A ratchet strap goes round a gas cylinder and its flat steel hook catches in this part, which stands upright between two horizontal cradle plates and reaches out past them.

All distances run along the part's line from one datum point. The plates are 3 mm thick, 60.3 mm apart inside, with 28.5 mm long slots centred at 24 and 80 mm; the slot width will follow your part. From 137 mm the plates are slit open, and they end at 157 mm.

The hook is 66 mm wide and 2.5 mm thick. It pulls with 1,300 N at 190 mm, centred between the plates and up to 74 degrees off the part's plane. It is hooked and unhooked at every use, often in the wet, and scrapes the surface each time. We build 1,000 a year and have no dies.

A hook that scrapes at every use would chip powder, so the receiver is bare 304 stainless, laser cut, tumbled and masked when the frame is coated.

The inner end is a web with two 28 mm tabs on each edge, which locate it in the plates for welding. Through the slit it flares to a head 120 mm high. The head has a 25 × 70 mm window, which gives the 66 mm hook 4 mm of play.

The pull is almost square to the plate, so it bends the two 25 mm arms beside the window. The lever from the hook to the window's inner end is 29.5 mm: 1,300 × sin 74° × 29.5 / 300 mm³ = 123 MPa at 6 mm thickness, against a yield of 205. At 5 mm it would be 177 MPa, too close for a strap that can be jerked. The head's corners are rounded to 10 mm.

The part in OpenSCAD (millimetres):

```openscad
// Hook receiver. A rib between the cradle plates, run out to a head with a window for the hook.
//
// Drawn lying flat: x runs along the part's line from the datum point, and y is up when it stands in the cradle.

$fn = 96;

SHEET = 3;
CRADLE_GAP = 60.3;
TAB_AT = [24, 80];
TAB_L = 28;
TAB_H = 2.5;
FLARE_FROM = 137;
FLARE_TO = 155;
RECEIVER_END = 205;
RECEIVER_H = 120;
RECEIVER_R = 10;
WINDOW_AT = 173;
WINDOW_W = 25;
WINDOW_H = 70;
WINDOW_R = 3;
RECEIVER_T = 6;

neck = CRADLE_GAP / 2;
head = RECEIVER_H / 2;

module rib() {
    translate([(TAB_AT[0] + TAB_AT[1]) / 2, 0])
        square([TAB_AT[1] - TAB_AT[0] + TAB_L, CRADLE_GAP], center = true);
    for (s = TAB_AT)
        translate([s, 0])
            square([TAB_L, CRADLE_GAP + 2 * TAB_H], center = true);
}

module outline() {
    // The neck runs on into the head
    translate([TAB_AT[1], -neck])
        square([FLARE_TO - TAB_AT[1], CRADLE_GAP]);

    // The flare starts at sharp corners and ends in the rounded head
    flare_angle = atan2(head - neck - SHEET, FLARE_TO - FLARE_FROM);
    hull() {
        translate([FLARE_FROM, -neck - SHEET])
            square([FLARE_TO - FLARE_FROM, 2 * (neck + SHEET)]);
        for (x = [FLARE_TO + RECEIVER_R * tan(flare_angle / 2), RECEIVER_END - RECEIVER_R],
             side = [-1, 1])
            translate([x, side * (head - RECEIVER_R)])
                circle(r = RECEIVER_R);
    }
}

module window() {
    translate([WINDOW_AT, 0])
        offset(r = WINDOW_R)
            square([WINDOW_W - 2 * WINDOW_R, WINDOW_H - 2 * WINDOW_R], center = true);
}

module receiver() {
    linear_extrude(height = RECEIVER_T, center = true)
        difference() {
            union() {
                outline();
                rib();
            }
            window();
        }
}

receiver();
```
